A six-pole servo rotor needs a laminated core that carries its magnets.

1. The core is two stacks, each 30 mm long, on one shaft. The poles of the second stack are turned 10 degrees from those of the first.
2. The shaft is 22.025 across, with one straight groove 4 wide whose floor is 10.1 from the axis.
3. Six magnets a stack are glued on at an inner radius of 17.04. Gaps of 1.2 mm run between them, and their edges are 1.4 high. They need locating round the core.
4. Peak torque is 7.17 N m, at up to 3000 rpm.
5. The rotor is balanced with putty, which needs somewhere to sit.
6. 10,000 rotors a year, with as few tools as possible.

One sheet can serve both stacks if it is not symmetrical about its key. I set the inner tang 5 degrees off a magnet rib. With the second stack turned over, the ribs land 5 degrees on the other side, which makes the 10 degrees from one straight shaft groove and one die.

The sheet is 0.5 mm M400-50A, so a rotor takes 120, or 1.2 million a year, and a progressive die is the obvious tool. The outside is 34, with six ribs 1 wide and 0.8 high. They fit the 1.2 gaps and stay below the magnets' edges.

The 22 bore presses on with 0.025. The tang, 3.96 wide and 0.7 high, carries the torque: 7170 / 10.7 / 120 = 5.6 N a sheet. Six 3 mm holes under the poles lighten the core and take the putty.

The part in CadQuery (millimetres):

```python
"""Rotor lamination."""

import cadquery as cq

SHEET = 0.5
SLOT_R = 0.5
POLES = 6
SKEW = 10
CORE_D, CORE_BORE = 34, 22
CORE_RIB = (1, 0.8)  # width, height
CORE_KEY, CORE_KEY_PLAY = (4, 0.7), (0.04, 0.2)  # a tang in the bore, half the skew off a rib; the second stack is turned over
BALANCE_HOLE, BALANCE_AT = 3, 14  # they lighten the core and take the balancing putty
POLE_ANGLES = [360 / POLES * k - SKEW / 2 for k in range(POLES)]

tang = (
    cq.Workplane("XY", origin=(0, CORE_BORE / 2, 0))
    .rect(CORE_KEY[0] - CORE_KEY_PLAY[0], 2 * CORE_KEY[1])
    .extrude(SHEET)
    .edges("|Z")
    .fillet(SLOT_R / 2)
)

sheet = (
    cq.Workplane("XY")
    .circle(CORE_D / 2)
    .circle(CORE_BORE / 2)
    .extrude(SHEET)
    .polarArray(CORE_D / 2, POLE_ANGLES[0] + 180 / POLES, 360, POLES)
    .rect(2 * CORE_RIB[1], CORE_RIB[0])
    .extrude(SHEET)
    .union(tang)
    .polarArray(BALANCE_AT, POLE_ANGLES[0], 360, POLES)
    .circle(BALANCE_HOLE / 2)
    .cutThruAll()
)

result = sheet
```
